This is the front section of a sealed underwater joint, 60 mm across, and it ties the output to the arm. Measure from its front face.

- Arm bracket: bore 45 H7, rear face at 12.5 mm, ten M3 on 53.5.
- Output bearing: 41 mm outside, from 7.5 to 15.5. A screwed-in holder clamps it from the front, with a sealing land for a 42.5 bore over the first 2.7 mm, then M42 x 0.75.
- Ring gear: front face at 35.1, rim 50 mm, pilot 38 x 2 reaching forward, six M3 on 44, one 2.5 mm dowel midway between two. Its cup, 35 mm across, turns in front of it.
- Motor section: enters 9.5 mm from the rear seam at 47.5. It centres in 56 mm near the seam and seals in 55.4 further in. Six radial M2 countersunk screws sit 3.5 mm from the seam, midway between the gear's.

Loads are 22.5 Nm, 4.0 kN rearward on the bearing's outer ring, and sea water at 30 bar outside, 45 at proof. We need 300 a year.

Bearing and gear must share one axis, so the 41 mm seat and the 38.01 mm pilot are bored in one pass. That makes it a turned part, in 6061-T6, hard anodised against sea water.

The bore steps from 41 to 38 mm behind the bearing. This solid shoulder takes the 4.0 kN at about 33 MPa, so no thread carries it.

The gear screws to a flange 6.2 mm thick. A hollow of 54 mm in front of it leaves a 3 mm wall. At the 55.4 mm bore the wall is 2.3 mm.

The bracket's M3 holes are wet, so they are blind: 6 mm of thread, with 2.1 mm of metal left between the drill point and the hollow. The nose is made 44.94 mm and grows to 44.98 with its coat, which still slides into 45 H7. The price of the large holder thread is a nose wall of only 1.2 mm at the front, where 30 bar gives 57 MPa of hoop stress.

CAD program (build123d, mm):

```python
"""Front housing."""

import math
from build123d import *

DOWEL_PRESS = 0.02
LOCATE = 0.01  # the pilots that centre the gear, H6/h5
COAT = 0.04  # what hard anodising adds to a diameter; the dry seats of bought rings are H7 and masked
EDGE, LEAD = 0.2, 0.3  # broken edge, lead-in chamfer
SEAL_LEAD = (0.3, 0.9)
PITCH = {2: 0.4, 2.5: 0.45, 3: 0.5, 8: 1, 11: 0.5, 25: 0.5, 42: 0.75}
CLEAR = {2: 2.2, 2.5: 2.7, 3: 3.2}  # ISO 273 fine
DRILL_PAST, DRILL_POINT = 0.8, 140  # blind holes beyond tap or reamer
BODY_D = 60
NOSE_D = 45
HOST_PILOT_D = NOSE_D - COAT - 0.02
DISC_T = 5
DISC_GAP = 0.5
NOSE_L = 12.5
HOUSING_L = 47.5
HOST_HOLES, HOST_M = (53.5, 10, 0), 3
CASE_SCREWS, CASE_M, SEAM_TO_SCREW = 6, 2, 3.5
SINK_HEAD_D, SINK_BELOW = 2.24 * CASE_M, 0.1  # ISO 10642 head, and how far it lies under the skin
HOST_DEPTH = 6
SPIGOT_D = 56
PILOT_L = 5
SEAL_BORE_D = 55.4
END_GAP = 0.2
HOLDER_L = 7.5
HOLDER_M = 42
HOLDER_LAND_D = 42.5
HOLDER_LAND_L = 2.7
THREAD_RELIEF = 1.5
ROLLER = (25, 41, 8)
CLAMP_T = 2
SHIM_T = 0.1
GEAR_PILOT_D = 38
CUP_TO_GEAR = 17.5
GEAR_SCREWS = (44, 6, 30)
GEAR_M = 3
GEAR_DOWEL_AT = (GEAR_SCREWS[0], 1, 0)
DOWEL = (2.5, 8)
GEAR_DOWEL_DEPTH = 4
GEAR_FLANGE_T, HOLLOW_D, HOLLOW_L = 6.2, 54, 7  # the housing's flange for the ring gear, and the hollow before it
HOUSING_X = DISC_T + DISC_GAP
ROLLER_X = HOUSING_X + HOLDER_L
CLAMP_X = ROLLER_X + ROLLER[2]
CUP_X = CLAMP_X + CLAMP_T + SHIM_T
GEAR_X = CUP_X + CUP_TO_GEAR


def polar(r, angle):
    return r * math.cos(math.radians(angle)), r * math.sin(math.radians(angle))


def point_length(d):
    return d / 2 / math.tan(math.radians(DRILL_POINT / 2))


NOSE_THREAD_Z, GEAR_FACE_Z = HOLDER_LAND_L + 1, GEAR_X - HOUSING_X
NOSE_RELIEF = (HOLDER_M + EDGE, HOLDER_L - PITCH[HOLDER_M], THREAD_RELIEF)
PILOT_DEPTH = PILOT_L + 2 * END_GAP
HOUSING_HOLLOW = (HOLLOW_D, GEAR_FACE_Z - GEAR_FLANGE_T - HOLLOW_L, HOLLOW_L)
HOUSING = ([(HOST_PILOT_D, 0, EDGE), (HOST_PILOT_D, NOSE_L), (BODY_D, NOSE_L, EDGE), (BODY_D, HOUSING_L, EDGE)],
           [(HOLDER_LAND_D, 0, (EDGE, 3 * EDGE)), (HOLDER_LAND_D, NOSE_THREAD_Z - LEAD), (HOLDER_M, NOSE_THREAD_Z), (HOLDER_M, NOSE_RELIEF[1]),
            (ROLLER[1], HOLDER_L), (ROLLER[1], HOLDER_L + ROLLER[2]), (GEAR_PILOT_D + LOCATE, HOLDER_L + ROLLER[2], EDGE),
            (GEAR_PILOT_D + LOCATE, GEAR_FACE_Z, LEAD), (SEAL_BORE_D, GEAR_FACE_Z), (SEAL_BORE_D, HOUSING_L - PILOT_DEPTH - SEAL_LEAD[1]),
            (SPIGOT_D, HOUSING_L - PILOT_DEPTH), (SPIGOT_D, HOUSING_L, LEAD)])


def hole_circle(pattern, z=0):
    d, count, first = pattern
    return [(*polar(d / 2, first + k * 360 / count), z) for k in range(count)]


def screw_row(r, z):
    """Planes that face outward at each radial case screw."""
    return [Plane((*polar(r, a), z), x_dir=(0, 0, 1), z_dir=(*polar(1, a), 0)) for a in range(0, 360, 360 // CASE_SCREWS)]


def chamfered(outside, inside):
    """Both sides of a section as plain (diameter, z) points, with their chamfers cut."""
    sides = []
    for side, other in ((outside, inside), (inside, outside)):
        points = []
        for before, (d, z, *edge), after in zip([other[0], *side], side, [*side[1:], other[-1]]):
            if not edge:
                points.append((d, z))
                continue
            radial, axial = edge[0] if isinstance(edge[0], tuple) else (edge[0], edge[0])
            for to in (before, after):
                on_face = math.isclose(to[1], z, abs_tol=1e-6)
                points.append((d + math.copysign(2 * radial, to[0] - d), z) if on_face else (d, z + math.copysign(axial, to[1] - z)))
        sides.append(points)
    return sides


def half_section(outside, inside, grooves=(), inner_grooves=()):
    """The sketch that a turned piece is revolved from."""
    outer, inner = chamfered(outside, inside)
    with BuildSketch(Plane.XZ) as section:
        Polygon(*[(d / 2, z) for d, z in outer + inner[::-1]], align=None)
        for cuts, side in ((grooves, Align.MIN), (inner_grooves, Align.MAX)):
            for root, z, width in cuts:
                with Locations((root / 2, z)):
                    Rectangle(BODY_D, width, align=(side, Align.MIN), mode=Mode.SUBTRACT)
    return section.sketch


def core_size(d):
    """The drill before a tap or a reamer."""
    return d - PITCH[d] if d in PITCH else round(d - 0.2, 1)


def blind_hole(d, depth, past=DRILL_PAST):
    """The room of a tapped or reamed blind hole, with the drilled hole and its point under it."""
    core, bottom = core_size(d), -depth - past
    with BuildPart() as room:
        revolve(half_section([(core, bottom), (core, -depth), (d, -depth), (d, 0)], [(0, bottom - point_length(core)), (0, 0)]), Axis.Z)
    return room.part


def countersunk_hole():
    with BuildPart() as room:
        top, wall = SINK_HEAD_D + 2 * SINK_BELOW, (BODY_D - SEAL_BORE_D) / 2
        revolve(half_section([(CLEAR[CASE_M], -wall), (CLEAR[CASE_M], (CLEAR[CASE_M] - top) / 2), (top, 0)], [(0, -wall), (0, 0)]), Axis.Z)
    return room.part


with BuildPart() as housing:
    revolve(half_section(*HOUSING, inner_grooves=[NOSE_RELIEF, HOUSING_HOLLOW]), Axis.Z)
    with Locations(*hole_circle(HOST_HOLES, NOSE_L)):
        add(blind_hole(HOST_M, HOST_DEPTH), rotation=(180, 0, 0), mode=Mode.SUBTRACT)
    with Locations(*hole_circle(GEAR_SCREWS, GEAR_FACE_Z)):
        Hole(GEAR_M / 2, GEAR_FLANGE_T)
    with Locations(*hole_circle(GEAR_DOWEL_AT, GEAR_FACE_Z)):
        add(blind_hole(DOWEL[0] - DOWEL_PRESS, GEAR_DOWEL_DEPTH), mode=Mode.SUBTRACT)
    with Locations(*screw_row(BODY_D / 2, HOUSING_L - SEAM_TO_SCREW)):
        add(countersunk_hole(), mode=Mode.SUBTRACT)

result = housing.part
```
